A side body of a field vehicle slides in and out on telescopic beams. Design the moving member.

- Datum: the vehicle's centre plane, x outward, with the body fully in.
- It slides 400 mm outward in a sleeve, 100 mm square inside, that runs from x = −400 to 400. Fixed pads at the sleeve's mouth are centred at x = 348.
- Its inner end carries four pads of its own, 100 mm long and up to 4.7 thick, located by 25 mm pegs 7 mm long.
- A 25 mm end block is welded on; the block's outer face is at x = 440.
- A hydraulic cylinder, 60 mm in diameter, lies inside it.
- Bending at the mouth pads, fully out: 7.1 kN m standing, 22.3 kN m if the tyres skid sideways.
- 20 a year; mud and rain.

Sleeve and pads leave room for a 90 mm square, and the cylinder asks for more than 60 mm inside. A 90 × 90 × 10 tube in S355 gives a 70 mm bore, 5 mm clear all round. Its section modulus is about 70,000 mm³, so the stress is 101 MPa standing and 319 MPa in a skid, against a yield of 355. An 8 mm wall would reach about 370 and yield.

The tube runs from x = −396 to 415, where the end block starts. The pad holes are centred 50 mm from the inner end, so the pads finish flush with it and the bearing length is as long as it can be: 294 mm at full travel. The bending has run out there, so four 25 mm holes do no harm. The 7 mm pegs stay inside the 10 mm wall, clear of the cylinder.

The tube is sawn, and the peg holes drilled and reamed.

CAD program (build123d, mm):

```python
"""Beam. It lies along z, which is the brief's x: outward from the vehicle's centre plane, with the body fully in."""

import math
from build123d import *

BEAM = (90, 90, 10, 15)
BEAM_TAIL = -396
BEAM_NOSE = 440
BEAM_BLOCK = 25
TAIL_PAD = -346
PAD_PEG = 25


def at(origin, z=(0, 0, 1), x=None):
    return Plane(origin, x_dir=x, z_dir=z).location


def sin(a):
    return math.sin(math.radians(a))


def cos(a):
    return math.cos(math.radians(a))


def tan(a):
    return math.tan(math.radians(a))


def bore(diameter, low, high, places=(Location(),)):
    add([place * Pos(0, 0, low) * Solid.make_cylinder(diameter / 2, high - low) for place in places], mode=Mode.SUBTRACT)


def box_section(width, height, wall, radius):
    with BuildSketch() as section:
        RectangleRounded(width, height, radius)
        RectangleRounded(width - 2 * wall, height - 2 * wall, radius - wall, mode=Mode.SUBTRACT)
    return section.sketch


def box_tube(section, low, high, start=0, end=0):
    """In a part: a box section along z; start and end are mitres, which move the cut along z with x."""
    reach = section[0]
    extrude(Pos(0, 0, low - reach) * box_section(*section), high - low + 2 * reach)
    split(bisect_by=Plane((0, 0, low), z_dir=(-tan(start), 0, 1)), keep=Keep.TOP)
    split(bisect_by=Plane((0, 0, high), z_dir=(-tan(end), 0, 1)), keep=Keep.BOTTOM)


def pad_places(x, half):
    """Four places round a tube that lies along its own z; their x runs along it."""
    return [at((half * cos(a), half * sin(a), x), (cos(a), sin(a), 0), (0, 0, 1)) for a in (0, 90, 180, 270)]


with BuildPart() as beam:
    box_tube(BEAM, BEAM_TAIL, BEAM_NOSE - BEAM_BLOCK)
    bore(PAD_PEG, -BEAM[2] - 1, 0, pad_places(TAIL_PAD, BEAM[0] / 2))

result = beam.part
```
